Below the case of a hand-held rubber hardness gauge, this stem carries the foot and seats two springs round the measuring spindle. Heights are from its seat on the case, upward positive.

- Case: 8 mm bore, 6.5 mm long, rising from a flat 10 mm seat that is sunk 0.7 mm into the case.
- Foot: M11 x 0.5 internal thread; the foot's top is at -6.2 mm. A 4 mm lock ring above it needs 1 mm to slacken.
- Spindle: 3.95 mm, sliding through.
- Guide bush, 6 mm outside, 5 mm long: lower end at -11 mm.
- Main spring, 7.6 mm outside, 6 mm inside: presses up at -11 mm with up to 9.9 N.
- Rack spring, 5.5 mm outside, 4.5 mm inside: stands at +2.8 mm, 2.6 N.
- A 9.5 mm nut under the main spring rises to -19 mm.
- The foot pushes up with 12.5 N and is screwed on and off yearly.
- 8,000 a year.

Two springs, a bush and the foot all have to share the spindle's axis. Turning the stem from C360 brass bar keeps their seats in line.

The skirt reaches down to -17 mm. That gives the foot 17 - 6.2 = 10.8 mm of thread and stays 2 mm above the rising nut. Its 8.8 mm bore leaves 0.6 mm round the main spring. The last millimetre narrows to 8 mm and centres the coil.

The wall is thinnest under the thread, about (10.4 - 8.8) / 2 = 0.8 mm. Its 24 mm² carries 12.5 N at about 0.5 N/mm².

On top, a 6 mm pocket 3.7 mm deep centres the rack spring and leaves a 1 mm wall in the spigot. A 9.8 mm neck lets the thread run out before the shoulder.

The spigot is 0.02 mm oversize, and a straight knurl on it bites into the case, so unscrewing the foot does not turn the stem.

The model, in FreeCAD:

```python
"""Lower stem. Seats the main spring from below and the rack spring from above."""

import FreeCAD as App
import Part
from FreeCAD import Vector

DIAL_Z = 66
EDGE, KNURL_DEPTH = 0.3, 0.3
PRESS = 0.02
FOOT_THREAD = 11
BOSS_R = 20.3
SEAT_R = 26.8
STEM_HOLE = 8
STEM_BORE = 4.3
SPIGOT_D, SPIGOT_L = STEM_HOLE + PRESS, SEAT_R - BOSS_R
SPIGOT_KNURL, SPIGOT_RIBS, SPIGOT_KNURL_DEPTH = (-3.5, -0.5), 50, 0.15  # a straight knurl cuts into the case and takes the torque
NECK_D, NECK_L, LOWER_STEM_L = 9.8, 1.2, 17
SPRING_SEAT_D, SPRING_SEAT_L, SKIRT_BORE, SKIRT_L = 8, 1, 8.8, 5
BUSH_D = 6
BUSH_L = 5
LOWER_SEAT_Z = DIAL_Z - SEAT_R
SPRING_TOP_Z = LOWER_SEAT_Z - LOWER_STEM_L + SKIRT_L + SPRING_SEAT_L
RACK_Z = 51.5
RACK_SPRING_L = 9.5
RACK_SPRING_POCKET = 6


def half_section(*corners):
    """The face to revolve about z, through corners (diameter, z) or (diameter, z, chamfer)."""
    points = [Vector(c[0] / 2, 0, c[1]) for c in corners]
    outline = []
    for i, corner in enumerate(corners):
        point = points[i]
        if len(corner) == 3:
            for neighbour in (points[i - 1], points[(i + 1) % len(points)]):
                direction = (neighbour - point).normalize()
                outline.append(point + direction * corner[2])
        else:
            outline.append(point)
    return Part.Face(Part.makePolygon(outline + outline[:1]))


def knurl(d, ribs, low, high, depth=KNURL_DEPTH):
    """The grooves of a straight knurl."""
    r = d / 2
    square = Part.makePolygon([Vector(r + depth, 0, low), Vector(r, depth, low), Vector(r - depth, 0, low),
                               Vector(r, -depth, low), Vector(r + depth, 0, low)])
    groove = Part.Face(square).extrude(Vector(0, 0, high - low))
    return Part.makeCompound([groove.rotated(Vector(0, 0, 0), Vector(0, 0, 1), (180 + 360 * i) / ribs)
                              for i in range(ribs)])


ledge, skirt, pocket = SPRING_TOP_Z - LOWER_SEAT_Z, SKIRT_L - LOWER_STEM_L, RACK_Z - RACK_SPRING_L - LOWER_SEAT_Z
stem = half_section((SKIRT_BORE, -LOWER_STEM_L), (FOOT_THREAD, -LOWER_STEM_L, EDGE), (FOOT_THREAD, -NECK_L, EDGE),
                    (NECK_D, -NECK_L), (NECK_D, 0), (SPIGOT_D, 0), (SPIGOT_D, SPIGOT_L, EDGE),
                    (RACK_SPRING_POCKET, SPIGOT_L), (RACK_SPRING_POCKET, pocket), (STEM_BORE, pocket), (STEM_BORE, ledge + BUSH_L),
                    (BUSH_D, ledge + BUSH_L), (BUSH_D, ledge), (SPRING_SEAT_D, ledge), (SPRING_SEAT_D, skirt), (SKIRT_BORE, skirt))
stem = stem.revolve(Vector(0, 0, 0), Vector(0, 0, 1), 360)
grooves = knurl(SPIGOT_D, SPIGOT_RIBS, *SPIGOT_KNURL, SPIGOT_KNURL_DEPTH)
stem = stem.cut(grooves.rotated(Vector(0, 0, 0), Vector(1, 0, 0), 180))

result = stem
Part.show(result)
```
